When a robot is finished we measure the zero angle of each of its four axes. Service needs these four numbers on the machine itself, readable for its whole life, so they get stamped on a plate at the elbow.

The plate's seat is a milled pad, 62 by 82 mm. It has six M8 threads, 14 mm deep, in two columns 28 mm apart and three rows 24 mm apart, centred on the pad. All six are used, with cap screws whose heads are 13 mm across.

The plate carries no load beyond the stamping. It sits in the open, in coolant mist, on an arm that people touch during service. 300 a year.

Four numbers have to fit between six screw heads. The heads leave two clear strips, 24 − 13 = 11 mm high, across the full width. Above and below them is another 38 − 24 − 6.5 = 7.5 mm. That makes four lines, one for each axis.

The plate is 56 by 76 mm, so about 3 mm of the pad shows all round and nothing overhangs. It is laser cut from 6 mm S235, which takes a stamp well. With M8x18 screws, 12 mm reach into the 14 mm threads.

People touch it, so the corners have a 5 mm radius and the cut edges are tumbled. Powder coat keeps the mist off, except in the numbers: they are stamped through it once the robot has been measured, and bare S235 rusts. So they are sealed with clear lacquer straight after stamping. The 9 mm holes are plain, because the position doesn't matter.

The part in CadQuery (millimetres):

```python
"""Zeroing plate."""

import cadquery as cq

CLEAR = {3: 3.4, 4: 4.5, 5: 5.5, 6: 6.6, 8: 9, 10: 11, 12: 13.5, 16: 17.5, 20: 22}

ZERO_PLATE_SIZE = (56, 76, 6)
ZERO_PLATE_SCREWS = [(u, v) for u in (-14, 14) for v in (-24, 0, 24)]

result = (
    cq.Workplane("XY")
    .box(*ZERO_PLATE_SIZE, centered=(True, True, False))
    .edges("|Z")
    .fillet(5)
    .faces(">Z")
    .workplane(origin=(0, 0, 0))
    .pushPoints(ZERO_PLATE_SCREWS)
    .hole(CLEAR[8])
)
```
